- Lines the hollow axis of a robot's forearm, so that leads and air hoses don't touch the fast input shaft round them.
- Datum: front face of the reducer's output.
- The forearm turns with this part, 180° either way. It has a recess Ø77, 4 mm deep ahead of the datum, with four M3 threads on a 69 mm circle.
- Reducer shaft: bore 50 mm, up to 3,300 rpm.
- A fixed steel guard stands 98 mm behind the datum. A V-ring for shafts of 43 to 48 mm sits on this part and seals against it.
- Inside: a loose bundle of five leads and two hoses, which twists; the more room the better.
- Nothing may be proud of the recess at the rear.
- 500 a year.

The 50 mm shaft sets the size from outside. I leave 1.5 mm all round, since the shaft turns fast and the sleeve is held at one end only. That gives Ø47, which also suits the V-ring. A wall of 2.5 mm then leaves a bore of 42 mm for the bundle.

Acetal is light and smooth against twisting jackets, and the V-ring can sit on its turned surface. It is turned from bar, as the long thin tube and its wide flange are all round shapes.

The flange is 76.6 mm across and 3.8 mm thick, 0.2 mm less than the recess is deep. A flange of 4 mm would fill the recess with nothing to spare: with ±0.1 mm on both its thickness and the recess's depth it could stand 0.2 mm proud, and the forearm's joint would then clamp on plastic, which creeps and lets the screws go slack. At 3.8 mm it is flush at worst. Its four screws are countersunk from the rear, so their heads end flush. The tube runs back 97 mm from the datum and stops 1 mm short of the guard, so the V-ring's lip closes the gap and the sleeve never rubs. Both mouths are bevelled for the leads.

The part in build123d (millimetres):

```python
"""J4 sleeve."""

import math
from typing import NamedTuple
from build123d import *

PITCH = {3: 0.5, 4: 0.7, 5: 0.8, 6: 1, 8: 1.25, 10: 1.5, 12: 1.75, 25: 1.5}
CLEAR = {3: 3.4, 4: 4.5, 5: 5.5, 6: 6.6, 8: 9, 10: 11}
PORT_PITCH, PORT_THREAD = 1, 10  # for a grease plug, DIN 908 M10 x 1


class Holes(NamedTuple):
    """Like holes in one face. out points away from the metal; a counterbore is (diameter, depth)."""
    spots: list
    out: Vector
    d: float
    depth: float
    kind: str = "drill"  # or "tap", "tap through", "ream", "sink", "port"
    counterbore: tuple = (0, 0)


def on_z(z, x=0, y=0, way=1):
    return Plane((x, y, z), (1, 0, 0), (0, 0, way))


def polar(r, angle):
    return r * math.cos(math.radians(angle)), r * math.sin(math.radians(angle))


def ring(pcd, n, start=None):
    """Places on a bolt circle; without a start they straddle the axes."""
    return [polar(pcd / 2, (180 / n if start is None else start) + 360 * k / n) for k in range(n)]


def holes(face, places, *sizes, **more):
    return Holes([face.from_local_coords(tuple(p)) for p in places], face.z_dir, *sizes, **more)


class Reducer(NamedTuple):
    """A closed reducer with its own output bearing. Its flange seats on z = 0 and its output looks up."""
    name: str
    ratio: float
    flange: tuple  # diameter, from, to
    pilot: tuple  # diameter, end
    body: tuple  # diameter and end of the case on the flange's other side
    bolts: tuple  # circle, count, thread
    output: tuple  # diameter, from, to
    threads: tuple  # circle, count, thread, depth
    dowels: tuple  # the locating pin in the output: circle, count, diameter, length; half of it stands out
    shaft: tuple  # bore, diameter, from, to
    hub: tuple  # diameter and end of the input's hub
    grams: tuple  # case, output, input
    hub_threads: tuple = ()
    mouth: float = 0  # bore of the output, where it is wider than the shaft's

    @property
    def dowel_places(self):
        return ring(*self.dowels[:2], 0)


J4_REDUCER = Reducer("strain wave reducer, large-bore unit 32, 50 to 1, 76 N m", 50, (150, -12, 0), (124, 14), (124, -38), (138, 12, 5), (108, 0, 20), (88, 8, 6, 12), (88, 1, 5, 16), (50, 58, -38.5, 18), (72, -46), (2000, 900, 500), (62, 6, 4, 7))
J4_SEAT = 170
GUARD_T = 2
GUARD_LENGTH = 42
GUARD_X = J4_SEAT + J4_REDUCER.body[1] - GUARD_LENGTH
J4_OUTPUT = J4_SEAT + J4_REDUCER.output[2]
SLEEVE_PCD, SLEEVE_END, SLEEVE_BORE = 69, GUARD_X + GUARD_T + 1, 42
SLEEVE_LENGTH = J4_OUTPUT - SLEEVE_END
SLEEVE_SUNK = 0.2  # the flange's rear face lies so far inside the recess, so that the joint never clamps on plastic
SLEEVE_PROFILE = [(SLEEVE_BORE / 2, 2), (23, 4), (38, 4), (38.3, 3.7), (38.3, SLEEVE_SUNK), (23.5, SLEEVE_SUNK), (23.5, 0.5 - SLEEVE_LENGTH), (23, -SLEEVE_LENGTH), (22.2, -SLEEVE_LENGTH), (SLEEVE_BORE / 2, 1.2 - SLEEVE_LENGTH)]
SLEEVE_HOLES = holes(on_z(SLEEVE_SUNK, way=-1), ring(SLEEVE_PCD, 4, 0), CLEAR[3], 4, "sink", (6.9, 0))


def turned(profile, axis=Plane.XY, mode=Mode.ADD):
    """Revolves a closed run of (radius, height) about the normal of axis; a third number rounds its corner."""
    add(revolved(profile, axis), mode=mode)


def revolved(profile, axis=Plane.XY):
    corners = [axis.from_local_coords((r, 0, h)) for r, h, *_ in profile]
    half = Face(Wire.make_polygon(corners))
    for corner, (_, _, *radii) in zip(corners, profile):
        for radius in radii:
            half = half.fillet_2d(radius, half.vertices().sort_by_distance(corner)[:1])
    return Solid.revolve(half, 360, Axis(axis.origin, axis.z_dir))


def pilot_depth(h):
    return h.depth + 2.5 * PITCH[h.d]


def drill(*sets):
    tools = []
    for h in sets:
        r, (wide, deep) = h.d / 2, h.counterbore
        thread, end, pitch = (deep + PORT_THREAD, h.depth, PORT_PITCH) if h.kind == "port" else (h.depth, pilot_depth(h), PITCH[h.d]) if h.kind == "tap" else (0, 0, 0)
        floor = [(r, -thread), (r - pitch / 2, -thread), (r - pitch / 2, -end), (0, -end)] if pitch else [(r, -h.depth), (0, -h.depth)]
        mouth = [(wide / 2, 4), (wide / 2, -deep), (r, -deep - (wide / 2 - r) * (h.kind == "sink"))] if wide else [(r, 0)]
        tools += [revolved([(0, mouth[0][1]), *mouth, *floor], Plane(p, z_dir=h.out)) for p in h.spots]
    add(tools, mode=Mode.SUBTRACT)


with BuildPart() as sleeve:
    turned(SLEEVE_PROFILE)
    drill(SLEEVE_HOLES)

result = sleeve.part
```
